A nitrogen purifier cleans its adsorber columns with hot gas, switched by bellows valves. This is the valve's body.

- It is butt welded between two 316L tubes, 50.8 x 1.6 mm, on one axis. They end 90 mm before and 155 mm after the seat's centre. The welding head needs 20 mm of plain tube at each end.
- The stem's axis crosses the seat's centre and leans 45° toward the longer end.
- A plug 68 mm across lifts 20 mm along the stem. Its sealing bead, 58 to 60 mm in diameter, needs a flat seat.
- The bonnet lands 100 mm up the stem: flange 116 x 14 mm, spigot 77.8 x 5 mm, four M8 x 25 screws on a 101 mm circle, metal C-ring 88 x 80 x 3 mm.
- The open valve should throttle the gas as little as the bead allows.
- Design pressure is 14 bar, design temperature 280 °C. A 7 kN spring shuts the plug.
- We need 80 a year.

The bead sets the port. Cut at 45°, a 40 mm bore opens on the seat as an ellipse 56.6 mm long, just inside the bead's 58 mm. The lifted plug gives a curtain of π x 40 x 20 = 2,510 mm², twice the bore's area.

I forge the Y in 316L, which welds to the tubes, and machine the bores, faces and weld ends. At 80 a year I accept a die, because a Y cut from solid would mostly become chips. The forging parts on the plane of both axes. Each half of the stem barrel is struck from a centre 2 mm beyond that plane, which gives its sides draft.

The chamber is bored 78 mm for the bonnet's spigot and leaves 5 mm round the plug for the gas. Beside the bore its wall is at least 7 mm: 1.4 x 78 / 14 = 8 MPa. At most, gas and spring pull on the bonnet with 8.5 + 7 = 15.5 kN, or 3.9 kN a screw. The screws reach 11 mm into M8 threads 14 mm deep.

The part in FreeCAD (millimetres):

```python
"""Regen body."""

import FreeCAD as App
import Part
from FreeCAD import Vector
from math import cos, hypot, radians, sin, tan

TUBE_D, TUBE_WALL = 50.8, 1.6
STEM_ANGLE = 45
RING_T = 3
FORGE_STOCK, FORGE_DRAFT, FORGE_BLEND = 3, 3.2, 5
PORT, CHAMBER, BACK, FRONT, STUB, WALL, SUNK, FACE = 40, 78, 90, 155, 20, 8, 2, 100
FLANGE, CIRCLE, BOLTS, BOLT, BOLT_TAP = 116, 101, 4, 8, 14
COARSE = {3: 0.5, 4: 0.7, 5: 0.8, 6: 1, 8: 1.25, 10: 1.5, 12: 1.75, 16: 2, 20: 2.5, 24: 3, 30: 3.5}  # ISO 261 pitches
ALONG_X = App.Placement(Vector(0, 0, 0), App.Rotation(Vector(0, 1, 0), 90))
STEM = App.Placement(Vector(0, 0, 0), App.Rotation(Vector(0, 1, 0), 90 - STEM_ANGLE))


def circle(d, count):
    return [(d / 2 * cos(radians(360 * (k + 0.5) / count)), d / 2 * sin(radians(360 * (k + 0.5) / count))) for k in range(count)]


def rod(d, z0, z1, place):
    return Part.makeCylinder(d / 2, z1 - z0, Vector(0, 0, z0)).transformed(place.toMatrix())


def core_hole(d, depth):
    """Diameter and depth of the drilled hole for a blind coarse thread."""
    return round(d - COARSE[d], 1), depth + 2 * COARSE[d]


def outline(points):
    return Part.Face(Part.makePolygon(points + points[:1]))


def turn(*points):
    """Revolves a profile of (diameter, z) about z."""
    return outline([Vector(d / 2, 0, z) for d, z in points]).revolve(Vector(0, 0, 0), Vector(0, 0, 1), 360)


def drafted_end(shape, crest, d):
    """Cuts a barrel off under two faces that fall away from the parting."""
    eaves = crest - d * tan(radians(FORGE_DRAFT))
    points = [(0, crest), (d, eaves), (d, crest + d), (-d, crest + d), (-d, eaves)]
    return shape.cut(outline([Vector(-d, y, z) for y, z in points]).extrude(Vector(2 * d, 0, 0)))


def valve_forging(x0, x1):
    """Two barrels that meet in a Y. It parts on the plane of their axes; each half of the wider one is sunk below it, for draft."""
    run, under = TUBE_D + 2 * FORGE_STOCK, FACE - 1.5 * BOLT_TAP
    barrel, flange = CHAMBER + 2 * (WALL + SUNK), FLANGE + 2 * SUNK

    stem_barrel = turn((0, WALL), (barrel, WALL), (barrel, under - 2 * WALL), (flange, under), (flange, FACE + 30), (0, FACE + 30))
    shoulders = [e for e in stem_barrel.Edges if isinstance(e.Curve, Part.Circle) and WALL + 1 < e.Curve.Center.z < FACE]
    stem_barrel = stem_barrel.makeFillet(2 * FORGE_BLEND, shoulders)
    stem_barrel = stem_barrel.fuse(Part.makeSphere(barrel / 2, Vector(0, 0, WALL), Vector(0, 0, 1), -90, 0, 360))
    stem_barrel = drafted_end(stem_barrel, FACE + 3 * FORGE_STOCK, flange)

    sunk_stem = App.Placement(Vector(0, -SUNK, 0), App.Rotation()) * STEM
    forging = rod(run, -BACK, FRONT, ALONG_X).fuse(stem_barrel.transformed(sunk_stem.toMatrix()))

    # the curves where the two barrels meet
    meeting = []
    for e in forging.Edges:
        if e.Degenerated or isinstance(e.Curve, (Part.Line, Part.Circle)):
            continue
        middle = e.valueAt((e.FirstParameter + e.LastParameter) / 2)
        if abs(hypot(middle.y, middle.z) - run / 2) < 0.01:
            meeting.append(e)
    forging = forging.makeFillet(FORGE_BLEND, meeting)

    half = forging.common(Part.makeBox(x1 - x0, FLANGE, 3 * FLANGE, Vector(x0, 0, -FLANGE)))
    return half.fuse(half.mirror(Vector(0, 0, 0), Vector(0, 1, 0)))


inner = TUBE_D - 2 * TUBE_WALL
x0, x1, taper = STUB - BACK, FRONT - STUB, (inner - PORT) / 2
passage = [(-BACK, 0), (-BACK, inner / 2), (x0, inner / 2), (x0 + taper, PORT / 2),
           (x1 - taper, PORT / 2), (x1, inner / 2), (FRONT, inner / 2), (FRONT, 0)]

body = valve_forging(x0, x1)
body = body.fuse(rod(TUBE_D, -BACK, FRONT, ALONG_X))  # ends for the orbital welding head
body = body.cut(outline([Vector(x, y, 0) for x, y in passage]).revolve(Vector(0, 0, 0), Vector(1, 0, 0), 360))
for d, floor in ((FLANGE + 2 * SUNK + 1, FACE), (CHAMBER + 10, FACE - RING_T), (CHAMBER, 0)):
    body = body.cut(rod(d, floor, 2 * FACE, STEM))

core, drilled = core_hole(BOLT, BOLT_TAP)
for x, y in circle(CIRCLE, BOLTS):
    mouth = STEM * App.Placement(Vector(x, y, FACE), App.Rotation())
    body = body.cut(rod(BOLT, -BOLT_TAP, 0, mouth))
    body = body.cut(rod(core, -drilled, 0, mouth))

result = body.removeSplitter()
Part.show(result)
```
